This part locks a cable plug in its cage and is lifted to free it. Datum: the plug's stop face x = 0, nose positive; underside z = 0; centre plane y = 0. Sizes in mm.

- Tooth: 2.65 long, 2.6 wide at its square back at x 2.5, 0.65 below z 0. The cage pushes that back forward with 90 N; on insertion the cage's tongue must push the tooth in.
- Floor: top at z 1.0, opening x 2.3 to 5.25, 2.8 wide.
- Guides: x -2.8 and 0.4. Room 11.5 wide, ceiling z 7.05; travel 1.2 upward.
- Signal core: 3.3 wide, underside z 3.5, fixed.
- Two springs: 1.5 diameter, 5.15 long as fitted, from the ceiling at (-1.2, ±3.98).
- Lifting toes: y 3.45 to 5.55 each side, tips at x -2.9, z 4.4, tops falling rearward at 25°.
- Greased, 0 to 70 °C. 400,000 a year.

The signal core blocks the middle, so the latch is a U: two towers joined by a base 1.1 mm thick that passes beneath. Lifted by 1.2 mm, the base still clears the core by 0.2. I cast it in zinc, nickel over copper, with the channel and the 1.8 mm spring pockets cored from above.

The towers run 11.2 mm across and 4.6 mm high, which gives long guide faces. Ears reach back over the toes with undersides on the same 25° slope. Lifting therefore also draws the latch rearward, off the edge that carries the load.

The tooth keeps a square back and a 0.8 mm land, then a 19° lead-in toward the nose. In plan it narrows from 2.6 to 0.8 mm, so its root is 4.5 mm² and sees 90 / 4.5 = 20 MPa in shear. Bending in the base is higher, an estimated 124 MPa against 132 allowed, and needs a pull test.

CAD program (OpenSCAD, mm):

```openscad
// Latch. Two spring towers either side of the pairs, with ears for the lever, and a tooth that stands through the shell's floor

$fn = 96;
eps = 0.01;

SEAM = 4.1;
DRAFT = 1;
EDGE_R = 0.3;
WALL = 1;
PLAY = 0.1;  // clearance a side
TOOTH_X = 2.5;
TOOTH_L = 2.65;
TOOTH_W = 2.6;
TOOTH_H = 0.65;
TOOTH_LAND = 0.8;
TOOTH_TIP = 0.8;
LATCH_X0 = -2.7;
LATCH_X1 = 0.3;
LATCH_W = 11.2;
LATCH_TOP = 5.6;
BASE_T = 1.1;
BASE_W = 4;
CHANNEL_W = 4.7;
EAR_X = -4.05;
EAR_W = 2.1;
EAR_SLOPE = 25;  // the slope draws the latch back off its front guides as it is lifted
SPRING_X = (LATCH_X0 + LATCH_X1) / 2;
SPRING_Y = (LATCH_W + CHANNEL_W) / 4;
SPRING_Z = 1.9;
SPRING_BORE = 1.8;
PIVOT_X = -5.9;
SOLE_Z = 2.4;
TOE_L = 3;
TOE_Z = SEAM + 0.3;
SIDES = [1, -1];
SLOPE = tan(DRAFT);
SPRINGS = [for (side = SIDES) [SPRING_X, side * SPRING_Y]];

// The side view of a pad, width wide at its top, with its lower corners rounded by r.
module pad_profile(width, height, r) {
    bottom = width / 2 - SLOPE * height;
    above = width / 2 + SLOPE;
    intersection() {
        offset(r = r) offset(delta = -r)
            polygon([[-bottom, 0], [bottom, 0], [above, height + 1], [-above, height + 1]]);
        translate([-width / 2 - 1, 0]) square([width + 2, height]);
    }
}

// A drafted block that narrows from z0 down to z1, where its edges are rounded by r.
module pad(x0, x1, width, z0, z1, r = 0, y = 0) {
    translate([(x0 + x1) / 2, y, z1])
        intersection() {
            rotate([90, 0, 0])
                linear_extrude(height = width + 1, center = true)
                    pad_profile(x1 - x0, z0 - z1, r);
            rotate([90, 0, 90])
                linear_extrude(height = x1 - x0 + 1, center = true)
                    pad_profile(width, z0 - z1, r);
        }
}

// A drafted pin that narrows from z0 down to z1.
module peg(x, y, d, z0, z1) {
    height = z0 - z1;
    translate([x, y, z1])
        cylinder(h = height, r1 = d / 2 - SLOPE * height, r2 = d / 2);
}

module latch_channel() {
    pad(LATCH_X0 - 1, TOOTH_X + TOOTH_L + 1, CHANNEL_W + 2 * SLOPE * eps, LATCH_TOP + eps, WALL + BASE_T);
}

// A point of the sloping top of the lever's toes, x ahead of the pivots.
function instep(x) = [x, TOE_Z - (TOE_L - x) * tan(EAR_SLOPE)];

module ears() {
    for (side = SIDES)
        pad(EAR_X, LATCH_X0 + 0.3, EAR_W, LATCH_TOP, SOLE_Z, y = side * (LATCH_W - EAR_W) / 2);
}

module toes() {
    translate([PIVOT_X, 0, PLAY / 2])
        rotate([90, 0, 0])
            linear_extrude(height = 2 * LATCH_W, center = true)
                polygon([[0, 0], [2 * TOE_L, 0], instep(2 * TOE_L), instep(0)]);
}

module latch() {
    difference() {
        union() {
            difference() {
                ears();
                toes();
            }
            pad(LATCH_X0, LATCH_X1, LATCH_W, LATCH_TOP, WALL, EDGE_R);
        }
        latch_channel();
        for (p = SPRINGS)
            peg(p[0], p[1], SPRING_BORE + 2 * SLOPE * eps, LATCH_TOP + eps, SPRING_Z);
    }
    pad(SPRING_X, TOOTH_X + TOOTH_L + 0.5, BASE_W, WALL + BASE_T, WALL);
    translate([TOOTH_X, -TOOTH_W / 2, 0])
        cube([TOOTH_L, TOOTH_W, WALL + eps]);
}

module tooth() {
    translate([TOOTH_X, 0, -TOOTH_H])
        linear_extrude(height = TOOTH_H + eps)
            polygon([
                [0, -TOOTH_W / 2],
                [TOOTH_L, -TOOTH_TIP / 2],
                [TOOTH_L, TOOTH_TIP / 2],
                [0, TOOTH_W / 2]
            ]);
}

// Lead-in of 19 degrees for the cage's tongue
module lead_in() {
    translate([TOOTH_X, 0, 0])
        rotate([90, 0, 0])
            linear_extrude(height = 2 * TOOTH_W, center = true)
                polygon([
                    [TOOTH_LAND, -TOOTH_H],
                    [TOOTH_LAND, -TOOTH_H - eps],
                    [TOOTH_L + eps, -TOOTH_H - eps],
                    [TOOTH_L + eps, 0],
                    [TOOTH_L, 0]
                ]);
}

difference() {
    union() {
        latch();
        tooth();
    }
    lead_in();
}
```
